Sixty of these are needed a year: one 60° sector of an aircraft's round, watertight belly. The datum is the hull's centre on the rim plane, with depth measured down and angles from the sector's middle. The rim has a radius of 2,250 mm, and the belly is flat at depth 300 inside radius 780, meeting a centre plate of radius 689. Lift ducts are centred on both seams at radius 1,465; their separate walls have an inside radius of 620.9. A 60 mm landing leg, leaning 41.5° inward, crosses depth 300 at radius 823 on the −30° seam. On the middle line are a 32 mm vent pipe at 810 and a 70 mm lamp body at 2,000. A 4 mm lead to the rim's light strip also passes there, through a 6 mm hole that the belly shares with the deck at the rim plane. A 20 mm drain plug sits at radius 830, 5° round. Ring rivets of 4 mm lie at (762, ±80) and (650, ±275). Water loads the flat with up to 4 kPa.

A curved, watertight skin needs few joints and little weight. I press it from 0.8 mm 5052-H32, about 2.1 kg/m², then trim and pierce it. Sixty a year is few for press tools, so their cost is the main drawback.

The seams cut through the duct centres, which leaves two half openings. Each edge turns inward on a 30 mm lip and ends in a 20 mm straight collar at radius 620. The duct wall laps behind that collar with 0.1 mm for adhesive.

Unrolled, the collar's edge has a radius of 583.5 mm. Bringing it to 620.4 stretches it by 6.3% if it is taken as a full ring, above the 5% guaranteed at this thickness, so the collar stays short and the first pressings need inspection.

The seams have a 1 mm gap for adhesive. A 70 mm notch leaves 5 mm round the leg for sealant, and the lamp and vent holes have 1 mm of play on diameter.

CAD program (build123d, mm):

```python
"""Right belly shell, drawn upside down: z is the depth below the rim plane, and angles run anticlockwise as seen from below."""

import math
from functools import cache
from typing import NamedTuple
from build123d import *

SECTORS = 6
STEP = 360 / SECTORS
HULL_R = 2250
RIM_Z = 800
FLAT_R = 780  # deck and belly are flat inside this circle
SHELL_IN_R = 690
SKIN = 0.8
BOND = 0.1
SEAM = 1  # the adhesive fills each seam watertight; drawn open
DUCT_AT = 1465
DUCT_R = 620
DUCT_WALL_R = DUCT_R + SKIN + BOND  # each duct has two rolled walls, lapped behind the collars of deck and belly
DUCT_BACK_R = DUCT_WALL_R + SKIN + BOND


class Half(NamedTuple):
    """Deck or belly: its depth from the rim line, the radius of its duct lips, the straight collar that ends each lip,
    and its arcs from the rim inward (radius, slope of the normal at the end)."""
    depth: float
    lip: float
    collar: float
    arcs: tuple


DECK = Half(332, 55, 12, ((95, 52), (520, 74), (3400, 83.5)))
BELLY = Half(300, 30, 20, ((45, 50), (540, 74), (3200, 83.7)))
STRIP_HOLE = 6
LAMP_AT = 2000
LAMP_BODY = 70
DRAIN_AT, DRAIN_TURN, DRAIN_D = 830, 5, 20
BELLY_RIVETS = [(x, side * y) for x, y in ((762, 80), (650, 275)) for side in (-1, 1)]
RING_T = 2.5
SHEET = 2
TUB_T = 1
BEARER_WALL = 3
BEAM_WALL = 2
FOOT_AT, LEG_SPLAY = 1265, 41.5
LEG_NOTCH_D = 70
LEG_SEAL_D = 96
DOME_SCREW_R = 722
DOME_SCREWS = 42
VENT_AT = 810
VENT_PIPE = 32
CLEAR = {3: 3.2, 4: 4.5, 5: 5.5, 6: 6.6, 8: 9, 10: 10.5, 12: 12.5}
DOME_RIVETS = {"Root rivet": (6.4, SHEET + BEAM_WALL), "Wall rivet": (4.8, TUB_T + SHEET),
               "Bearer rivet": (4.8, SHEET + BEARER_WALL), "Belly rivet": (4, SKIN + RING_T)}  # diameter, grip
BELLY_Z = RIM_Z - BELLY.depth
CUT, KEEP = Mode.SUBTRACT, Mode.INTERSECT


def sin(angle):
    return math.sin(math.radians(angle))


def cos(angle):
    return math.cos(math.radians(angle))


def polar(radius, angle):
    return Vector(radius * cos(angle), radius * sin(angle))


def arc(centre, radius, start, end):
    return Edge.make_three_point_arc(*[centre + polar(radius, a) for a in (start, (start + end) / 2, end)])


def lines(*points):
    return [Edge.make_line(p, q) for p, q in zip(points, points[1:])]


def bolt_circle(diameter, count=6, start=30):
    return [tuple(polar(diameter / 2, start + 360 * k / count))[:2] for k in range(count)]


def sized(points, diameter):
    return [(x, y, diameter) for x, y in points]


def rivet_hole(rivet):
    return DOME_RIVETS[rivet][0] + 0.15


def rod(diameter, start, along, length):
    return Solid.make_cylinder(diameter / 2, length, Plane(start, z_dir=along))


SECTOR_HOLES = [(x, y) for x, y in bolt_circle(2 * DOME_SCREW_R, DOME_SCREWS, STEP / 2) if x > DOME_SCREW_R * cos(STEP / 2) - 1]


@cache
def hull_line(half, inset):
    """The section of deck or belly from the rim line to the flat, inset from the outside."""
    starts = [0, *(end for _, end in half.arcs)]
    rise = lambda arcs: sum((polar(r, b) - polar(r, a) for (r, b), a in zip(arcs, starts)), Vector())
    crown = (HULL_R + rise(half.arcs).X - FLAT_R) / cos(starts[-1])
    arcs = [*half.arcs, (crown, 90)]
    edges = lines((HULL_R - inset, 0), (HULL_R - inset, half.depth - rise(arcs).Y))
    for (radius, end), start in zip(arcs, starts):
        edges.append(arc(edges[-1] @ 1 - polar(radius - inset, start), radius - inset, start, end))
    return edges


def hull_point(half, inset, radius):
    """Height and outward normal of the section at a radius."""
    edge = next(e for e in hull_line(half, inset) if (e @ 1).X <= radius)
    run = radius - edge.arc_center.X
    height = math.sqrt(edge.radius ** 2 - run ** 2)
    return edge.arc_center.Y + height, Vector(run, 0, height).normalized()


def hull_section(half, inset, inner):
    edges = hull_line(half, inset)
    return Face(Wire([*edges, *lines(edges[-1] @ 1, (inner, half.depth - inset), (inner, 0), edges[0] @ 0)]))


@cache
def sector(half, inset, inner, span=STEP + 1):
    """One sector of deck or belly as a solid, a little wider than from seam to seam."""
    with BuildPart() as body:
        revolve(Rot(0, 0, -span / 2) * (Plane.XZ * hull_section(half, inset, inner)), Axis.Z, span)
        for side in (-1, 1):
            with Locations(Location(polar(DUCT_AT, side * STEP / 2), side * (STEP / 2 + 90))):
                Cylinder(DUCT_R + inset, 3 * half.depth, mode=CUT)
        walls = [f for f in body.faces().filter_by(GeomType.CYLINDER) if abs(f.center().Y) > 100]
        fillet([e for f in walls for e in f.edges() if min(v.Z for v in e.vertices()) > 1], half.lip - inset)
    return body.part


def lip_height(half, x):
    """From the rim line to where a lip runs into the duct, at x outward of the duct's axis."""
    mouth = DUCT_R + half.lip
    return hull_point(half, half.lip, math.sqrt(DUCT_AT ** 2 + mouth ** 2 + 2 * DUCT_AT * mouth * x / DUCT_WALL_R))[0]


def throat_outline(half):
    """A duct from the rim line to its lip, seen square to the seam."""
    lip = Edge.make_spline([(x, lip_height(half, x)) for x in ((DUCT_BACK_R + 1) * cos(turn) for turn in range(0, 181, 5))])
    return Face(Wire([lip, *lines(lip @ 1, ((lip @ 1).X, 0), ((lip @ 0).X, 0), lip @ 0)]))


def throats(half):
    """The two ducts of a sector, from the edge of their collars to past the rim line."""
    with BuildPart() as throat:
        extrude(Plane.XZ * throat_outline(half), DUCT_AT, both=True)
        Cylinder(DUCT_BACK_R, 3 * half.depth, mode=KEEP)
    return [Rot(0, 0, side * STEP / 2) * Pos(DUCT_AT, 0, -half.collar) * throat.part for side in (-1, 1)]


def piercings(half):
    """Round holes in a shell: diameter, point, direction."""
    if half is DECK:
        return [(CLEAR[6], Vector(x, y, DECK.depth), Vector(0, 0, 1)) for x, y in SECTOR_HOLES]
    height, normal = hull_point(BELLY, 0, LAMP_AT)
    upright = [(*tuple(polar(DRAIN_AT, DRAIN_TURN))[:2], DRAIN_D), (VENT_AT, 0, VENT_PIPE + 1), *sized(BELLY_RIVETS, rivet_hole("Belly rivet"))]
    return [(LAMP_BODY + 1, Vector(LAMP_AT, 0, height), normal), *((d, Vector(x, y, BELLY.depth), Vector(0, 0, 1)) for x, y, d in upright)]


LEG_WAY = Vector(-sin(LEG_SPLAY), 0, -cos(LEG_SPLAY))
LEG_NOTCH_AT = Vector(FOOT_AT, 0, RIM_Z) + LEG_WAY * (BELLY_Z / cos(LEG_SPLAY))


def round_leg(diameter):
    return rod(diameter, LEG_NOTCH_AT - LEG_WAY * LEG_SEAL_D, LEG_WAY, 2 * LEG_SEAL_D)


half = BELLY
leg = -1

with BuildPart() as skin:
    add(sector(half, 0, SHELL_IN_R))
    add(sector(half, SKIN, SHELL_IN_R - 10), mode=CUT)
    for side in (-1, 1):
        split(bisect_by=Plane((0, 0, 0), z_dir=polar(1, side * (STEP / 2 - 90))).offset(SEAM / 2))
    split(bisect_by=Plane.XY.offset(SEAM / 2))
    add([rod(d, point - along * 10, along, 20) for d, point, along in [*piercings(half), (STRIP_HOLE, Vector(HULL_R, 0), Vector(1, 0))]], mode=CUT)
    add(throats(half), mode=CUT)
    if leg:
        add(Rot(0, 0, leg * STEP / 2) * round_leg(LEG_NOTCH_D), mode=CUT)

result = skin.part
```
